A proximity sensor must sit deep inside a clamp's closed head and still come out from the rear. This carrier holds it. Datum: the carrier's own rear lower corner, on its mid-plane; x runs down the slot, y square to it, mm.
- Slot: 16 wide, 9.8 high from y -0.15, ending at x 130.15.
- The head's top face cuts the slot at 14°, from y 2.3 at x 0 to y 9.5 at x 29. A sensor block's foot lies on that face and must find support there.
- Sensor: 20 x 8 x 8, bonded in, long side on x, centred at (116, 4). Its active side faces sideways, 7.85 from the mid-plane.
- The block's stem, Ø10.4, passes through the slot at 14° to y, crossing the slot's floor at x 18.9.
- A 2 mm lead runs back in a zigzag and leaves upward near the stem.
- Dry, near welding.

I make it a trough, 130 x 9.5 x 15.7 mm, open toward the side that the sensor faces. Everything inside can then be moulded with one straight pull and half a degree of draft. PBT with 30 % glass keeps its size in warmth and doesn't disturb an inductive sensor.

The web is 2.5 thick, which leaves 5.35 mm from the mid-plane for the stem's radius of 5.2. The trough is open above and below where the stem passes. The carrier could slide back nearly 5 mm before it met the stem, so it is the foot on the sloping tail that holds it home. Between the stem and the sensor, walls of 1.4 and 1.5 mm stiffen it and keep the lead in.

Three ribs, 5.2 high, lift the sensor until its face is flush with the open side; a solid pad would sink as it cooled. A fourth, taller rib meets the sensor's end and places it lengthwise. The tail is a wedge of 14°, flush with the head, so it closes the slot and carries the foot.

The part in CadQuery (millimetres):

```python
"""Sensor rail. Open side at z = 0, web toward -z. Its tail is a wedge that closes the slot; the housing's foot bears on it and keeps the rail home."""

from math import cos, radians, tan
import cadquery as cq

SENSOR_SEAT = 81.5
RAIL_AT, RAIL_SLOPE, RAIL_L, RAIL_H = (-135.8, 79.3), 14, 130, 9.5  # it is drawn out rearward, up the slope
RAIL_HOLLOW = [(10.5, -2), (29, -2), (29, 1.5), (102, 1.5), (102, -2), (140, -2), (140, 12), (114, 12), (114, 8.1), (34, 8.1), (34, 12), (10.5, 12)]
RAIL_W = 15.7
RAIL_WEB = 2.5
CLOSED_SIZE = (20, 8, 8)
CLOSED_AT = (116, 4)
CLOSED_Y = (CLOSED_SIZE[2] - RAIL_W) / 2


def drafted(outline, depth):
    """The outline taken down to -depth, narrowing by 0.5 degrees with sharp corners."""
    top = outline.val()
    bottom = top.offset2D(-depth * tan(radians(0.5)), "intersection")[0]
    bottom = bottom.moved(cq.Location((0, 0, -depth)))
    return cq.Workplane(obj=cq.Solid.makeLoft([top, bottom], True))


def rail_hollow():
    return drafted(cq.Workplane("XY").polyline(RAIL_HOLLOW).close(), RAIL_W - RAIL_WEB)


(length, high, thick), (along_rail, up) = CLOSED_SIZE, CLOSED_AT
tail = (SENSOR_SEAT - RAIL_AT[1]) / cos(radians(RAIL_SLOPE))
side = (
    cq.Workplane("XY")
    .moveTo(0, 0)
    .lineTo(RAIL_L - 3, 0)
    .tangentArcPoint((RAIL_L, 3), relative=False)
    .lineTo(RAIL_L, RAIL_H - 3)
    .tangentArcPoint((RAIL_L - 3, RAIL_H), relative=False)
    .lineTo((RAIL_H - tail) / tan(radians(RAIL_SLOPE)), RAIL_H)
    .lineTo(0, tail)
    .close()
)
pad = RAIL_W / 2 - RAIL_WEB - CLOSED_Y - thick / 2
part = drafted(side, RAIL_W).cut(rail_hollow())
# Three ribs carry the sensor, and a fourth places it
for x, rise in ((-7, pad), (0, pad), (7, pad), (-length / 2 - 0.75, pad + 1.5)):
    rib = (
        cq.Workplane("XY", origin=(along_rail + x, up, RAIL_WEB - RAIL_W))
        .rect(1.5, high - 3)
        .extrude(rise, taper=0.5)
    )
    part = part.union(rib)

result = part
```
